A drone's compass, 24 x 30 x 10 mm, has to lie level and square in the outer wing, where the wing is about 26 mm thick, set 2 degrees nose up, and has 0.8 mm skins. It is fitted from above, on a 3 mm pad, under a flush cover of 70 x 38 mm with 6 mm corners and two M3 screws 58 mm apart; its lead arrives inside the wing from the inboard side and ends in a small plug that must pass through and have room to be mated. Nothing near it may be magnetic, rain that gets in must drain, and the skin cut away for access still has to pass about 3.4 N m of wing bending at 3.8 g. One is needed for each of 100 aircraft a year.

I use sintered PA12: it isn't magnetic, and one piece can have a level floor inside a wing that isn't level.

The well is 48 x 30.6 mm. Three of its walls square the compass with 0.3 mm of play, and the spare length on the inboard side leaves room for the plug. A lead-in of 0.8 mm at the mouth helps the case in. At floor level, a 9 x 6 mm way passes the lead with its plug, and drains the well too, but only into the wing, which is closed there and by itself would keep the rain. I therefore ask the lower skin's designer for a 4 mm drain hole 35 mm inboard and 15 mm aft of the well's middle, on the line where that skin lies lowest. Its edge is 7.5 mm clear of the frame's wall, so the glue there doesn't block it. As drawn, that skin doesn't have the hole yet, and rain that gets in stays in the wing: the skin mustn't be made without it.

To make up for the opening, the frame stands from skin to skin, and its flange laps the upper skin's cut edge by about 6 mm. A raised rim fits into the opening, which places the frame before the glue sets, and surrounds the cover with 0.4 mm of gap. The cover's seat is 16 mm above the floor, 3 mm clear of the compass. Two 9 mm posts have blind holes for heat-set inserts, which can be brass. Under the floor the frame is hollow, to save weight near the wing tip.

CAD program (build123d, mm):

```python
"""Compass frame. Stands from skin to skin; its rim places it in the upper one, and three walls of its well square the compass."""

import math
from typing import NamedTuple
from build123d import *

class Foil(NamedTuple):
    """An aerofoil section across X: leading edge, chord, thickness and camber (shares of the chord), half its depth at nose and trailing edge;
    on a curled and swept tip, its rise and how much the slants stretch it in z and y."""
    x: float
    le: float
    chord: float
    thick: float
    camber: float = 0
    nose: float = 0
    land: float = 0.7
    rise: float = 0
    stretch: float = 1
    skew: float = 1


BOND = 0.1  # glue line
SEAM = 0.4  # gap round hatches and covers
SLIP = 0.3  # play of the compass in its well, on each side
LEDGE_LAP = 8
INCIDENCE = 2
SKIN, NOSE_LAND, LAND = 0.8, 1.05, 0.85  # a land is the skin and half its glue line
ROOT_X = 100
CURL_X = 1140
WING = (Foil(ROOT_X, -85, 293, 0.12, 0.02, NOSE_LAND, LAND), Foil(CURL_X, -42, 195, 0.12, 0.02, NOSE_LAND, LAND))
RIB_RIM = 1.5
COMPASS, COMPASS_WELL, COMPASS_WELL_AT = (24, 30, 10), 48, (1050, 12, -2.5)  # the well's length leaves room for the plug
COMPASS_COVER, COMPASS_RIM, COMPASS_SEAT = (70, 38), 1.2, 16
COMPASS_SCREWS = 58
COMPASS_POST = (9, 8)
COMPASS_WAY = (9, 6)
LOW = (Align.CENTER, Align.CENTER, Align.MIN)
HIGH = (Align.CENTER, Align.CENTER, Align.MAX)


def about(middle, width):
    return middle - width / 2, middle + width / 2


def at(panel, x):
    """The section of a straight panel at x."""
    root, tip = panel
    t = (x - root.x) / (tip.x - root.x)
    return Foil(*(a + (b - a) * t for a, b in zip(root, tip)))


def height(f, y, side):
    """The upper (1) or lower (-1) surface of a four-digit NACA section."""
    s = min(max((y - f.le) / f.chord, 0), 1)
    half = 5 * f.thick * (0.2969 * math.sqrt(s) - 0.126 * s - 0.3516 * s ** 2 + 0.2843 * s ** 3 - 0.1036 * s ** 4)
    mean = f.camber * (1 - ((s - 0.4) / (0.4 if s < 0.4 else 0.6)) ** 2)
    return f.rise + f.stretch * (f.chord * (mean + side * half) + side * (f.nose + (f.land - f.nose) * s))


def surface(f, side, front=None, rear=None, wall=0.0, count=16):
    """One surface of a section from front to rear, wall under the skin."""
    a, b = (math.sqrt((y - f.le) / f.chord) for y in (f.le if front is None else front, f.le + f.chord if rear is None else rear))
    points = []
    for k in range(count + 1):
        y = f.le + f.chord * (a + (b - a) * k / count) ** 2
        lean = math.hypot(1, (height(f, y + 0.1, side) - height(f, y, side)) / 0.1)
        points.append(Vector(f.x, y, height(f, y, side) - side * wall * lean))
    return Edge.make_spline(points, parameters=list(range(count + 1)))


def closed(*parts):
    """A wire through edges and points in turn, with straight lines between them."""
    ends = [(p @ 0, p @ 1) if isinstance(p, Edge) else (Vector(p), Vector(p)) for p in parts]
    edges = []
    for part, (_, end), (start, _) in zip(parts, ends, ends[1:] + ends[:1]):
        edges += [part] if isinstance(part, Edge) else []
        edges += [Edge.make_line(end, start)] if (end - start).length > 1e-6 else []
    return Wire(edges)


def outline(f, front=None, rear=None, wall=0.0):
    return closed(surface(f, 1, front, rear, wall), surface(f, -1, front, rear, wall).reversed())


def core(panel, x0, x1, front, rear, wall):
    """The room inside a panel from x0 to x1, between two shares of the chord."""
    ends = [at(panel, x) for x in (x0, x1)]
    return Solid.make_loft([outline(f, f.le + front * f.chord, f.le + rear * f.chord, wall) for f in ends], ruled=True)


def inside(f):
    """The inner face of the wing skins."""
    back = 0.8 * SKIN
    chord = f.chord - back - SKIN / 2
    return f._replace(le=f.le + back, chord=chord, thick=f.thick * f.chord / chord, camber=f.camber * f.chord / chord, nose=f.nose - SKIN, land=f.land - SKIN)


WING_ROOM = tuple(inside(f) for f in WING)
WELL_IN_WING = Pos(*COMPASS_WELL_AT) * Rot(INCIDENCE, 0, 0)  # level, in a wing that is set nose up


def compass_outline(grow=0.0):
    """Length, width and corner radius of the compass's cover, grow larger all round."""
    return COMPASS_COVER[0] + 2 * grow, COMPASS_COVER[1] + 2 * grow, 6 + grow


def wing_at_well(panel, wall):
    """The wing round the compass, wall under its faces, in the well's frame."""
    return WELL_IN_WING.inverse() * core(panel, *about(COMPASS_WELL_AT[0], 2 * COMPASS_COVER[0]), 0.1, 0.5, wall)


wide = COMPASS[1] + 2 * SLIP
with BuildPart() as rim:
    with BuildSketch(Plane.XY.offset(COMPASS_SEAT)):
        RectangleRounded(*compass_outline(SEAM + COMPASS_RIM))
    extrude(amount=10)
    add(wing_at_well(WING, 0), mode=Mode.INTERSECT)
with BuildPart() as frame:
    with BuildSketch():
        RectangleRounded(COMPASS_WELL + 2 * RIB_RIM, wide + 2 * RIB_RIM, 3 + RIB_RIM)
    extrude(amount=COMPASS_SEAT, both=True)
    with BuildSketch(Plane.XY.offset(COMPASS_SEAT - RIB_RIM)):
        RectangleRounded(*compass_outline(LEDGE_LAP))
    extrude(amount=10)
    add(wing_at_well(WING_ROOM, BOND), mode=Mode.INTERSECT)
    add(rim.part)
    with BuildSketch(Plane.XY.offset(COMPASS_SEAT)):
        RectangleRounded(*compass_outline(SEAM))
    extrude(amount=10, mode=Mode.SUBTRACT)
    for z, way in ((0, 1), (-RIB_RIM, -1)):  # the well, and the hollow under its floor
        with BuildSketch(Plane.XY.offset(z)):
            RectangleRounded(COMPASS_WELL, wide, 3)
        extrude(amount=way * COMPASS_SEAT, mode=Mode.SUBTRACT)
    seat = frame.faces().filter_by(Plane.XY).sort_by(Axis.Z)[-1]
    chamfer(seat.inner_wires()[0].edges(), 0.8)
    with Locations((0, 0, COMPASS_SEAT)), GridLocations(COMPASS_SCREWS, 0, 2, 1):
        Cylinder(COMPASS_POST[0] / 2, COMPASS_POST[1], align=HIGH)
        Cylinder(2, COMPASS_POST[1] - RIB_RIM, align=HIGH, mode=Mode.SUBTRACT)  # for a heat-set insert
    with Locations((-COMPASS_WELL / 2, 0)):
        Box(4 * RIB_RIM, *COMPASS_WAY, align=LOW, mode=Mode.SUBTRACT)  # passes the lead's JST GH plug, and drains the well toward the hole asked for in the lower skin

result = frame.part
```
